Design the head of a small air cylinder that also houses its controls. Datum: underside, rear face, centre plane.

- Cylinder below: oval, 62 x 26 mm, centred 42.5 from the rear. The gasket's window is 28.4 mm wide on the same 36 mm pitch. M4 threads at 5.8 and 69.3 from the rear, 16.2 to each side; 3 mm dowels at 42.5, 17.6 to each side, 3 proud.
- Bought cartridges, 10.9 mm with 8.9 mm noses, plug in from the front, 81 from the rear. The regulator takes air at its nose and gives it out 35.5 deep. The gauge, with a 26 mm case, reads at its nose, 31.5 deep. The toggle valve takes air at its nose and gives it out 22.5 deep. To hold them, the regulator has a groove 6 deep and the gauge one 23 deep, each for a set screw; the valve has a 12.4 mm collar, its back 2.2 deep, for two screw heads to clamp.
- Supply: a 10-32 elbow at the rear with a 4.8 mm hose. A 10 mm wide rib stands against the middle of the rear face.

Pressure is 5.5 bar before the regulator, 4.1 after. Width at most 50 mm, height 85. Yearly need: 400.

The regulator feeds gauge and valve, so I stack all three vertically and join them with one drilled gallery, 35.5 mm behind the front. It meets the regulator's outlet and the other two noses. Drilled from both ends, it stays under ten diameters deep; plugs close it. A tapped hole under the valve's outlet takes an orifice into the cylinder.

The block is 6061-T6, milled from bar and anodised, 81 x 44.5 x 73.5 mm. The cartridge bores step from 11 to 9 mm, so the nose rings pass the cross holes untouched.

The rib blocks the rear, so the elbow and hose lie in a pocket 24 mm wide, 46 mm tall and 29 mm deep. A hollow 1 mm deep underneath spreads air over the piston.

Four long M4 screws hold the head. Over the gasket's window, 1,656 mm² x 0.41 = 679 N, or 170 N each. Only 1 mm parts the gauge's recess from the valve's shallow seat.

The model, in FreeCAD:

```python
"""Upper body: x = 0 lies 30.5 mm ahead of the rear face, y = 0 on the centre plane, z = 0 at the underside."""

import FreeCAD as App
import Part
from FreeCAD import Vector
from math import radians, tan

UP = Vector(0, 0, 1)
DOWN = Vector(0, 0, -1)
FRONT = Vector(1, 0, 0)
REAR = Vector(-1, 0, 0)
FAR = Vector(0, 1, 0)
FLANK = tan(radians(30))  # of the lead-ins
POINT = tan(radians(31))  # of a 118 degree drill
PORT_D = 4.83  # air ports: 10-32 UNF
PITCH = {2: 0.4, 3: 0.5, 4: 0.7, PORT_D: 0.794, 5: 0.8, 8: 1.25, 10: 1.5}


def drilled(d, depth, way, *places):
    return "drill", d, depth, way, places, depth, 0


def sunk(d, depth, way, *places):
    return "flat", d, depth, way, places, depth, 0


def reamed(d, depth, way, *places, lead=0):
    return "ream", d, depth, way, places, depth + 1, lead


def tapped(d, depth, way, *places, pilot=None):
    return "tap", d, depth, way, places, pilot or depth + 3 * PITCH[d], 0


def pilot_d(kind, d):
    return {"tap": round(d - PITCH.get(d, 0), 1), "ream": round(d - (0.1 if d <= 3 else 0.2 if d <= 13 else 0.5), 1)}.get(kind, d)


def at_z(points, z):
    return [(x, y, z) for x, y in points]


WIDTH = 44.5
HALF = WIDTH / 2
UPPER_H = 73.5
BODY_BACK, BODY_FRONT, CORNER_R, EDGE_R = -30.5, 50.5, 3, 2
CYL_X = 12
ROD_PITCH = 36
SCREW_Y = 16.2
REAR_SCREWS, FRONT_SCREWS = ([(x, y) for y in (-SCREW_Y, SCREW_Y)] for x in (-24.7, 38.8))
DOWELS = [(CYL_X, y) for y in (-17.6, 17.6)]
STEP_X, STEP_H, STEP_R, SLOT_W, SLOT_H, SLOT_END = 2, 4, 3, 8, 6, -2
REAR_H = UPPER_H - STEP_H
REG_Z, GAUGE_Z, VALVE_Z, GALLERY_X = 57, 33, 12.5, 15
CARTRIDGE_BORE = 11
NOSE_BORE = 9
GAUGE_D, GAUGE_SUNK, REG_MOUTH, REG_MOUTH_L = 26, 9, 12.2, 9.5  # the wide mouth lets the ring by the set screw's thread
REG_SCREW, GAUGE_SCREW, ORIFICE_X = 44.5, 27.5, 28
REG_WAIST, GAUGE_WAIST, VALVE_WAIST = (BODY_FRONT - x for x in (GALLERY_X, GAUGE_SCREW, ORIFICE_X))  # depths of the innermost cross holes
BORE_END = 2
CARTRIDGES = [(REG_Z, REG_WAIST), (GAUGE_Z, GAUGE_WAIST), (VALVE_Z, VALVE_WAIST)]
VALVE_COLLAR = 12.4
VALVE_SEAT = 2.2
VALVE_SCREW_Y = 7.9
POCKET_W, POCKET_L, POCKET_Z, POCKET_FLOOR = 24, 46, 42.5, -1.5  # for the elbow and its hose
HEAD_ROOM_W, HEAD_ROOM_H = 18, 1  # lets the air spread over the piston
UPPER_HOLES = dict(
    rear_heads=sunk(7.6, 4.2, DOWN, *at_z(REAR_SCREWS, REAR_H)),
    front_heads=sunk(7.6, 4.8, DOWN, *at_z(FRONT_SCREWS, UPPER_H)),
    screws_above=drilled(4.5, 34, DOWN, *at_z(REAR_SCREWS, REAR_H), *at_z(FRONT_SCREWS, UPPER_H)),
    screws_below=drilled(4.5, 40, UP, *at_z(REAR_SCREWS + FRONT_SCREWS, 0)),
    gallery_above=tapped(5, 6, DOWN, (GALLERY_X, 0, UPPER_H), pilot=UPPER_H - GAUGE_Z - 4),
    gallery_below=tapped(5, 6, UP, (GALLERY_X, 0, HEAD_ROOM_H), pilot=GAUGE_Z + 4),
    orifice=tapped(5, 8.5, UP, (ORIFICE_X, 0, HEAD_ROOM_H), pilot=VALVE_Z - 1),
    dowels=drilled(3.1, 4, UP, *at_z(DOWELS, 0)),
    gauge_case=sunk(GAUGE_D + 0.5, GAUGE_SUNK, REAR, (BODY_FRONT, 0, GAUGE_Z)),
    regulator_mouth=sunk(REG_MOUTH, REG_MOUTH_L, REAR, (BODY_FRONT, 0, REG_Z)),
    regulator=reamed(CARTRIDGE_BORE, REG_WAIST + BORE_END - REG_MOUTH_L, REAR, (BODY_FRONT - REG_MOUTH_L, 0, REG_Z), lead=0.5),
    gauge=reamed(CARTRIDGE_BORE, GAUGE_WAIST + BORE_END - GAUGE_SUNK, REAR, (BODY_FRONT - GAUGE_SUNK, 0, GAUGE_Z), lead=0.4),
    valve_seat=sunk(VALVE_COLLAR + 0.1, VALVE_SEAT, REAR, (BODY_FRONT, 0, VALVE_Z)),
    valve=reamed(CARTRIDGE_BORE, VALVE_WAIST + BORE_END - VALVE_SEAT, REAR, (BODY_FRONT - VALVE_SEAT, 0, VALVE_Z), lead=0.4),
    noses=reamed(NOSE_BORE, 5.5, REAR, *[(BODY_FRONT - waist - BORE_END - 1.25, 0, z) for z, waist in CARTRIDGES], lead=0.45),
    valve_heads=sunk(6, VALVE_SEAT, REAR, *[(BODY_FRONT, y, VALVE_Z) for y in (-VALVE_SCREW_Y, VALVE_SCREW_Y)]),
    valve_screws=tapped(3, 6.5, REAR, *[(BODY_FRONT - VALVE_SEAT, y, VALVE_Z) for y in (-VALVE_SCREW_Y, VALVE_SCREW_Y)]),
    port=tapped(PORT_D, 8.5, FRONT, (POCKET_FLOOR, 0, REG_Z), pilot=10),
    set_screws=tapped(5, HALF - 3, FAR, (REG_SCREW, -HALF, REG_Z), (GAUGE_SCREW, -HALF, GAUGE_Z), pilot=HALF - 0.5))


def turn(profile):
    """Revolves (radius, height) points about the Z axis."""
    points = [Vector(r, 0, h) for r, h in profile]
    return Part.Face(Part.makePolygon(points + points[:1])).revolve(Vector(0, 0, 0), UP, 360)


def obround(length, width, height):
    """Round-ended bar along X, centred on the Z axis and standing on z = 0."""
    r = width / 2
    c = length / 2 - r
    outline = Part.Wire([
        Part.LineSegment(Vector(-c, -r, 0), Vector(c, -r, 0)).toShape(),
        Part.Arc(Vector(c, -r, 0), Vector(c + r, 0, 0), Vector(c, r, 0)).toShape(),
        Part.LineSegment(Vector(c, r, 0), Vector(-c, r, 0)).toShape(),
        Part.Arc(Vector(-c, r, 0), Vector(-c - r, 0, 0), Vector(-c, -r, 0)).toShape(),
    ])
    return Part.Face(outline).extrude(Vector(0, 0, height))


def drill(body, *rows):
    for kind, d, depth, way, places, pilot, lead in rows:
        r, core = d / 2, pilot_d(kind, d) / 2
        mouth = [(r + lead, 0), (r, lead / FLANK)] if lead else [(r, 0)]
        step = [(core, depth), (core, pilot)] if core < r else []
        tip = pilot + core * POINT * (kind != "flat")
        tool = turn([(0, 0), *mouth, (r, depth), *step, (0, tip)])
        for at in places:
            tool.Placement = App.Placement(Vector(*at), App.Rotation(UP, way))
            body = body.cut(tool)
    return body


body = Part.makeBox(BODY_FRONT - BODY_BACK, WIDTH, UPPER_H, Vector(BODY_BACK, -HALF, 0))
front_corners = [
    e for e in body.Edges
    if e.CenterOfMass.x > BODY_FRONT - 0.01 and abs(e.CenterOfMass.y) > HALF - 0.01
]
body = body.makeFillet(CORNER_R, front_corners)
top_edges = [
    e for e in body.Edges
    if all(v.Z > UPPER_H - 0.01 for v in e.Vertexes) and e.CenterOfMass.x > BODY_BACK + 0.01
]
body = body.makeFillet(EDGE_R, top_edges)

rear_step = Part.Face(Part.makePolygon([
    Vector(BODY_BACK, -HALF, REAR_H),
    Vector(STEP_X, -HALF, REAR_H),
    Vector(STEP_X + STEP_H, -HALF, UPPER_H),
    Vector(BODY_BACK, -HALF, UPPER_H),
    Vector(BODY_BACK, -HALF, REAR_H),
])).extrude(Vector(0, WIDTH, 0))
step_foot = [e for e in rear_step.Edges if (e.CenterOfMass - Vector(STEP_X, 0, REAR_H)).Length < 0.01]
rear_step = rear_step.makeFillet(STEP_R, step_foot)
body = body.cut(rear_step)

pocket = (
    obround(POCKET_L, POCKET_W, POCKET_FLOOR - BODY_BACK)
    .rotated(Vector(0, 0, 0), Vector(0, 1, 0), 90)
    .translated(Vector(BODY_BACK, 0, POCKET_Z))
)
slot = obround(2 * (SLOT_END - BODY_BACK), SLOT_W, SLOT_H).translated(Vector(BODY_BACK, 0, REAR_H - SLOT_H))
head_room = obround(ROD_PITCH + HEAD_ROOM_W, HEAD_ROOM_W, HEAD_ROOM_H).translated(Vector(CYL_X, 0, 0))
body = body.cut(pocket).cut(slot).cut(head_room)

result = drill(body, *UPPER_HOLES.values()).removeSplitter()
Part.show(result)
```
